Inside a vortex mixer's cover, this part holds the edge of a rubber skirt in a round opening. Taking the cover's clamping face as datum, the skirt's bead lies under it, 3 mm high and 74 to 79.8 mm across, and must be held at 2.4 mm, where it pushes back with about 0.8 N per mm of its length; above the bead the skirt's thin wall, 74 mm inside, needs backing from within up to 5 mm. The cover offers four evenly spaced bosses with holes for 2.2 mm screws at 43.4 mm radius, ending 2.4 mm below the datum; moving parts inside reach 34.7 mm from the axis and fixed screw heads below come up to 6.6 mm under the datum. Outside, about midway between two bosses, the display's light mask comes within 41.8 mm of the axis, from 2.4 to 4.8 mm under the datum. Yearly need: 10,000, for dry use at 5 to 40 °C.

The bead seals only if it is squeezed evenly, also midway between the four screws. I injection mould the ring in PBT with 30% glass fibre for its stiffness. The plate is 2.3 mm thick, and a spigot 7.5 mm high stands on it and makes an angle section. Taken as a straight beam with fixed ends over the 64 mm between screws, it sags about 0.02 mm, leaving out twist. That is small against the 0.6 mm of squeeze.

The plate lands on the cover's bosses, so the bead's height does not depend on screw torque. Four ears carry the 2.6 mm screw holes, while the ring between them is only 82 mm across, which leaves 0.8 mm to the light mask.

The spigot is 74.1 mm across near its foot and 73.9 mm at its top, so it backs the skirt's 74 mm wall almost without a gap. A bevel thickens its foot and fits into the bead's rounded inner corner. The bore is 71.2 mm and keeps 0.9 mm from the moving parts. It widens upward for draft.

CAD program (OpenSCAD, mm):

```openscad
// Clamp ring. Lands on the cover's bosses, squeezes the skirt's bead and backs its wall. Glass fibre keeps it from sagging between the screws.
// The cover's clamping face, the datum, is at z = 26.7; z points up.

$fn = 192;
eps = 0.01;

SKIRT_R = 38;
SKIRT_WALL = 1;
RING_TOP = 24.3;
RING_Z = 22;
RING_R = 41;
RING_SCREW_R = 43.4;
SPIGOT_TOP = 31.8;

bore = SKIRT_R - 2.4;
spigot = SKIRT_R - SKIRT_WALL + 0.05;

// d across at z0, narrowing toward z1, or widening if the draft is negative.
module peg(d, z0, z1, draft = 1) {
    translate([0, 0, z0])
        cylinder(h = z1 - z0, r1 = d / 2, r2 = d / 2 - (z1 - z0) * tan(draft));
}

module plate() {
    linear_extrude(RING_TOP - RING_Z)
        difference() {
            union() {
                circle(RING_R);
                for (a = [45:90:315])
                    rotate(a)
                        hull()
                            for (x = [RING_SCREW_R - 5, RING_SCREW_R])
                                translate([x, 0]) circle(d = 7.6);
            }
            for (a = [45:90:315])
                rotate(a) translate([RING_SCREW_R, 0]) circle(1.3);
        }
}

// Tapered wall with a 0.4 foot chamfer and a rounded top edge.
module spigot_body() {
    top_r = spigot - 0.1;
    corner = 0.4;
    lean = atan(0.1 / (SPIGOT_TOP - RING_TOP - 0.4));
    corner_x = top_r + corner * tan(lean) - corner / cos(lean);
    steps = 12;

    rotate_extrude()
        polygon(concat(
            [
                [0, RING_TOP - eps],
                [spigot + 0.4, RING_TOP - eps],
                [spigot + 0.4, RING_TOP],
                [spigot, RING_TOP + 0.4]
            ],
            [for (i = [0:steps])
                let (a = lean + (90 - lean) * i / steps)
                [corner_x + corner * cos(a), SPIGOT_TOP - corner + corner * sin(a)]],
            [[0, SPIGOT_TOP]]
        ));
}

difference() {
    union() {
        translate([0, 0, RING_Z]) plate();
        spigot_body();
    }
    peg(2 * bore, RING_Z - eps, SPIGOT_TOP + eps, -0.7);
}
```
